Roof of a medical cart's frame; it holds the arm's column. 100 a year, indoors.
- Datum: cart's middle, x rearward, y sideways, mm.
- Column socket at x -240: 64 pilot, six M8 on an 84 circle, first at 30°. It pushes along the plate with up to 2 kN.
- Side frames' flanges underneath: M6 at x ±110 and ±145, y ±216.
- Four handle blocks on top at (±185, ±208), 30 long, each with M6 at 12.5 either side in y. Each rear block passes on 34 N·m.
- M5 points on top: deck (±150, ±150), nose (-204, ±100), rear bracket (188, 0 and ±140). Underneath: earth lead (160, -110).
- Deck ribs, 344 long in y, stand on top.
- Display cable: 16 hole at (-212, 62). Keypad lead comes down at (-30, 100).
- Room: y ±240, x up to 230; forward to -300 within y ±140, elsewhere to -215.

Nearly everything that loads this roof is screwed into it from one side or the other, so it is a flat plate thick enough to be its own nut. At 10 mm, an M8 gets 1.25 diameters of thread and an M6 1.7. The worst M6 pair, under a rear handle block, sees 34 N·m / 15 mm = 2.3 kN, or 1.1 kN a screw.

In steel the same plate would weigh almost three times as much, so it is 6061-T6: laser-cut, then drilled and tapped in a jig.

The main field is 400 × 456 mm and reaches over both side frames. A tapered tongue runs forward to x -292 round the socket, because the room narrows there. The socket's pilot hole is 64.4 mm, for easy entry.

A window of 220 × 260 mm in the middle, where nothing is fixed, saves 1.5 kg and lets the keypad's lead through.

The model, in build123d:

```python
"""Top plate."""

import math
from functools import cache
from build123d import *

FRAME_Y = 228
ROOF_X = 200
FRAME_BOLT_Y = 216
ROOF_BOLT_X = (-145, -110, 110, 145)
ROOF_T = 10
ROOF_EARTH = (160, -110)
DECK_POSTS = [(x, y) for x in (-150, 150) for y in (-150, 150)]
NOSE_SCREWS = [(-204, y) for y in (-100, 100)]
DISPLAY_GROMMET = (-212, 62)
HANDLE_Y = 208
HANDLE_BLOCK, HANDLE_BOLT_Y = (30, 40, 26), 12.5
REAR_BRACKET_X = ROOF_X - 12
REAR_TOP_SCREW_Y = (-140, 0, 140)
COLUMN_X = -240
SOCKET_D = 104
SOCKET_PILOT = 64
SOCKET_PCD = 84
UNDER = (Align.CENTER, Align.CENTER, Align.MAX)
SIDES = (-1, 1)


def sin(degrees):
    return math.sin(math.radians(degrees))


def cos(degrees):
    return math.cos(math.radians(degrees))


def ring(diameter, count, start=0):
    return [(diameter / 2 * cos(start + 360 * k / count), diameter / 2 * sin(start + 360 * k / count)) for k in range(count)]


def belt(circles):
    """The outline that wraps anticlockwise round circles (x, y, r): r > 0 a boss, r < 0 a fillet, 0 a corner."""
    spans = []
    for (ax, ay, ar), (bx, by, br) in zip(circles, circles[1:] + circles[:1]):
        way = math.atan2(by - ay, bx - ax) + math.asin((ar - br) / math.hypot(bx - ax, by - ay))
        out = Vector(math.sin(way), -math.cos(way))
        spans.append((Vector(ax, ay) + out * ar, Vector(bx, by) + out * br))
    with BuildSketch() as outline:
        with BuildLine():
            for (start, end), (onward, _) in zip(spans, spans[1:] + spans[:1]):
                Line(start, end)
                if (onward - end).length > 1e-6:
                    TangentArc(end, onward, tangent=end - start)
        make_face()
    return outline.sketch


def rounded(points):
    """An anticlockwise polygon (x, y, r) with each corner rounded by its own radius."""
    circles = []
    for before, (x, y, r), after in zip(points[-1:] + points, points, points[1:] + points[:1]):
        here = Vector(x, y)
        back, onward = (Vector(*before[:2]) - here).normalized(), (Vector(*after[:2]) - here).normalized()
        centre = here + (back + onward).normalized() * (r / sin(back.get_angle(onward) / 2))
        circles.append((centre.X, centre.Y, math.copysign(r, onward.cross(back).Z)))
    return belt(circles)


def drill(diameter, depth):
    """A plain hole at each current location."""
    Cylinder(diameter / 2, depth, align=UNDER, mode=Mode.SUBTRACT)


SOCKET_BOLTS = [(COLUMN_X + x, y) for x, y in ring(SOCKET_PCD, 6, 30)]
HANDLE_BLOCKS = [(i * (ROOF_X - HANDLE_BLOCK[0] / 2), j * HANDLE_Y) for i in SIDES for j in SIDES]
HANDLE_BOLTS = [(x, y + side * HANDLE_BOLT_Y) for x, y in HANDLE_BLOCKS for side in SIDES]
REAR_BRACKET_SCREWS = [(REAR_BRACKET_X, y) for y in REAR_TOP_SCREW_Y]


@cache
def make_top_plate():
    x, y, tip = ROOF_X, FRAME_Y, COLUMN_X - SOCKET_D / 2
    half = [(tip, 40, 25), (-x, 140, 15), (-x, y, 3), (x, y, 3)]
    with BuildPart() as plate:
        with BuildSketch():
            add(rounded([(u, -v, r) for u, v, r in half] + half[::-1]))
            with Locations((20, 0)):
                RectangleRounded(220, 260, 30, mode=Mode.SUBTRACT)
        extrude(amount=ROOF_T)
        for diameter, spots in (
            (SOCKET_PILOT + 0.4, [(COLUMN_X, 0)]),
            (8, SOCKET_BOLTS),
            (16, [DISPLAY_GROMMET]),
            (6, HANDLE_BOLTS + [(u, side * FRAME_BOLT_Y) for u in ROOF_BOLT_X for side in SIDES]),
            (5, [ROOF_EARTH, *DECK_POSTS, *NOSE_SCREWS, *REAR_BRACKET_SCREWS]),
        ):
            with Locations(*[(u, v, ROOF_T) for u, v in spots]):
                drill(diameter, ROOF_T)
    return plate.part


result = make_top_plate()
```
